Two of these, on opposite sides, keep the rod of an actuator from turning by more than 0.5° either way, and 6,000 a year are needed. Measured outward from the rod's axis, each one stands in a nut's keyway 2.94 mm wide with its floor at 5.7 mm and its mouth at 6.95 mm, passes through a slot in the piston's wall that is 2.94 mm wide, 6.6 mm long and round-ended, out to 10.7 mm, and slides in an aluminium groove 3.1 mm wide between the bore at 11 mm and the groove's floor at 12.3 mm. Together they resist 0.24 N m in work and up to 2.1 N m for an instant at an end stop, sliding at up to 180 mm/s in a little grease.

One width does two jobs here. At 3.0 mm the key is pressed into the 2.94 mm slots of nut and piston, and has 0.1 mm of play in the groove, which allows about 0.25° each way.

It slides on aluminium, so acetal suits it, and 6,000 small identical pieces a year suit a mould. The key is 6.4 mm high. It stands on the keyway's floor and ends at 12.1 mm, 0.2 mm short of the groove's floor.

Its ends are rounded like the slot, then cut flat by 0.8 mm, so it is 4.9 mm long. The gate sits on one flat, and the 0.85 mm of room at each end takes its stub whichever way round the key is pressed in.

The foot is loaded most, as it is closest to the axis: in work 0.24 / (2 x 0.0064) = 19 N on a straight flank of 3.5 x 1.1 mm, or 5 MPa. An end stop makes about 43 MPa for an instant, which needs a test. Small chamfers at foot and top help it into the slots.

The part in FreeCAD (millimetres):

```python
"""Guide key. Tight in the nut's keyway and the piston's slot, it slides in the body's groove; its own y points outward from its foot, which lies 5.7 mm from the rod's axis."""

import FreeCAD as App
import Part
from FreeCAD import Vector

EDGE = 0.3  # the chamfers at foot and top are half of this
KEY_WIDTH = 3
KEY_LENGTH = 6.5
KEY_FOOT = 5.7
KEY_TOP = 12.1
KEY_FLAT = 0.8  # off both round ends: room in the piston's slot for the gate's vestige

height = KEY_TOP - KEY_FOOT
r = KEY_WIDTH / 2
x = KEY_LENGTH / 2 - r

slot = Part.Wire([
    Part.LineSegment(Vector(-x, 0, -r), Vector(x, 0, -r)).toShape(),
    Part.Arc(Vector(x, 0, -r), Vector(x + r, 0, 0), Vector(x, 0, r)).toShape(),
    Part.LineSegment(Vector(x, 0, r), Vector(-x, 0, r)).toShape(),
    Part.Arc(Vector(-x, 0, r), Vector(-x - r, 0, 0), Vector(-x, 0, -r)).toShape(),
])
key = Part.Face(slot).extrude(Vector(0, height, 0))

width = KEY_LENGTH - 2 * KEY_FLAT
key = key.common(Part.makeBox(width, height + 2, KEY_LENGTH, Vector(-width / 2, -1, -KEY_LENGTH / 2)))

ends = [e for e in key.Edges if abs(e.CenterOfMass.y - height / 2) > height / 2 - 0.001]
key = key.makeChamfer(EDGE / 2, ends)

result = key
Part.show(result)
```
